One piece is to hold the drive motor and the right axle bearing of a model car, and keep the floor off the gear. Datum: the axle's axis, at the bracket's wheel-side face.

- Deck: 10 mm below the axis, open from 34 ahead to 23 behind and up to 7 outboard. M3 screws come up at 39 ahead and 28 behind, 3 outboard.
- Bearing: 4 × 9 × 4, entering flush from the wheel side; only its outer ring may be held.
- Motor: outboard, 22 mm in diameter, pilot 7 × 1.5, two M2 × 6 screws 12 apart. Its axis is 22.8 from the axle's and 4 higher, toward the front.
- Gear: 40.6 across, from 4.5 to 8.5 on the wheel side.

The floor is 32 below the axis; keep 8 mm clear of it. The bearing load is 26 N. Grit must not collect. One needed.

Gear mesh depends on the distance between bearing seat and motor pilot, so both are bored in one set-up in a milled 6061-T6 bracket. Nothing is left to adjust.

The plate is 6 mm thick, 1 mm inside the deck's opening, and its ends rest on the deck where the screws come up. At the motor a 23 mm slot thins it to a 3 mm web, so the 6 mm screws reach well into the motor.

The belly hangs through the opening behind a ramp. On the wheel side it extends by 9 mm as a skid under the gear. Its inner radius of 20.8 mm clears the teeth by 0.5, and its outer radius of 22 puts it 10 mm above the floor. That leaves 1.2 mm of metal, which will wear if it scrapes often. The skid ends at the axle, so that the gear sweeps grit off its lowest edge as the car drives forward. If it ran on to 6 mm behind the axle, its inside would end 0.9 mm higher than at its lowest point, and grit would collect in that dip, right under the teeth.

CAD program (CadQuery, mm):

```python
"""Motor bracket, about the axle: x to the rear, y up, z toward the wheel from the wheel-side face. Bearing seat and motor pilot are bored together, which fixes the mesh. A skid runs under the gear and ends at its lowest point, open behind so that grit falls out."""

from math import acos, atan2, cos, hypot, sin, sqrt
import cadquery as cq

PITCH = {2: 0.4, 3: 0.5}  # ISO metric coarse threads
CLEAR = {2: 2.2, 3: 3.2}  # ISO 273 close clearance holes
LEAD_IN = 0.3
SHEET = 1.5
BASE_Z = 20.5
DECK_Z = BASE_Z + SHEET
TYRE_D = 64
AXLE_Z = TYRE_D / 2
BEARING_D = 9
BEARING_W = 4
SHOULDER_D = 7.6
SEAT_D = BEARING_D - 0.01  # a light press fit
MILL_R = 3.5  # inside corners of milled outlines
BLOCK_THREAD = 8
MODULE = 0.4
PINION_TEETH = 14
GEAR_TEETH = 100
CENTRES = MODULE * (PINION_TEETH + GEAR_TEETH) / 2
MOTOR_D = 22
MOTOR_PILOT = 7
MOTOR_HOLES = 12
DECK_LEVEL, MOTOR_UP = DECK_Z - AXLE_Z, 4
MOTOR_CENTRE = (-sqrt(CENTRES**2 - MOTOR_UP**2), MOTOR_UP)
MOTOR_BRACKET_T, MOTOR_WEB, MOTOR_SLOT = 6, 3, MOTOR_D + 1
MOTOR_BRACKET_X, MOTOR_BRACKET_FEET = (-44, 32), (-39, 28)
MOTOR_BRACKET_BACK = ((MOTOR_BRACKET_X[1], 2), (4, 7.5), (-17, 13), (-29, 13), (MOTOR_BRACKET_X[0], 0))
SKID_R, SKID_BORE_R, SKID_W = 22, 20.8, 9  # 10 above the floor, 0.5 clear of the teeth
SKID_RAMP, SKID_END, SKID_TOP = -30, 0, -6  # any further back, its end would rise and hold grit


def tap(work, d, depth):
    """A blind tapped hole down from each current point, drilled three pitches deeper."""
    return work.cboreHole(d - PITCH[d], d, depth, depth + 3 * PITCH[d])


def tangent(corner, centre, r, way):
    """Where a line from corner touches a circle; way is the side that it passes on."""
    x, y = corner[0] - centre[0], corner[1] - centre[1]
    angle = atan2(y, x) + way * acos(r / hypot(x, y))
    return centre[0] + r * cos(angle), centre[1] + r * sin(angle)


def motor_bracket_outline():
    """It stands on the deck, and its belly hangs through the window behind a ramp."""
    (front, rear), ramp = MOTOR_BRACKET_X, (SKID_RAMP, DECK_LEVEL)
    belly = tangent(ramp, (0, 0), SKID_R, 1), (0, -SKID_R), (sqrt(SKID_R**2 - DECK_LEVEL**2), DECK_LEVEL)
    wire = (
        cq.Workplane("XY")
        .polyline([belly[2], (rear, DECK_LEVEL), *MOTOR_BRACKET_BACK, (front, DECK_LEVEL), ramp, belly[0]])
        .threePointArc(belly[1], belly[2])
        .close()
        .val()
    )
    corners = [cq.Vector(*corner) for corner in (ramp, belly[2], *MOTOR_BRACKET_BACK)]
    return (
        cq.Sketch()
        .face(wire)
        .vertices()
        .filter(lambda v: any((v.Center() - corner).Length < 0.01 for corner in corners))
        .fillet(MILL_R)
        .reset()
    )


outline, height = motor_bracket_outline(), 2 * SKID_R

skid = (
    cq.Workplane("XY")
    .placeSketch(outline)
    .extrude(SKID_W)
    .intersect(
        cq.Workplane("XY")
        .box(2 * height, height, SKID_W, centered=False)
        .translate((SKID_END - 2 * height, SKID_TOP - height, 0))
    )
    .cut(cq.Workplane("XY").circle(SKID_BORE_R).extrude(SKID_W))
)

motor_slot = (
    cq.Workplane("XY")
    .box(MOTOR_SLOT, 2 * height, MOTOR_BRACKET_T, centered=(True, True, False))
    .translate((*MOTOR_CENTRE, -MOTOR_WEB - MOTOR_BRACKET_T))
)

bracket = (
    cq.Workplane("XY")
    .placeSketch(outline)
    .extrude(-MOTOR_BRACKET_T)
    .union(skid)
    .pushPoints([(0, 0)])
    .hole(SHOULDER_D)
    .pushPoints([(0, 0)])
    .cskHole(SEAT_D, SEAT_D + 2 * LEAD_IN, 90, BEARING_W)  # seat for a bearing 684
    .cut(motor_slot)
    .pushPoints([MOTOR_CENTRE])
    .hole(MOTOR_PILOT)
    .pushPoints([(MOTOR_CENTRE[0], MOTOR_CENTRE[1] + side * MOTOR_HOLES / 2) for side in (-1, 1)])
    .hole(CLEAR[2])
)

feet = bracket.copyWorkplane(
    cq.Workplane("XZ", origin=(0, DECK_LEVEL, -MOTOR_BRACKET_T / 2))
).pushPoints([(x, 0) for x in MOTOR_BRACKET_FEET])
bracket = tap(feet, 3, BLOCK_THREAD)

result = bracket
```
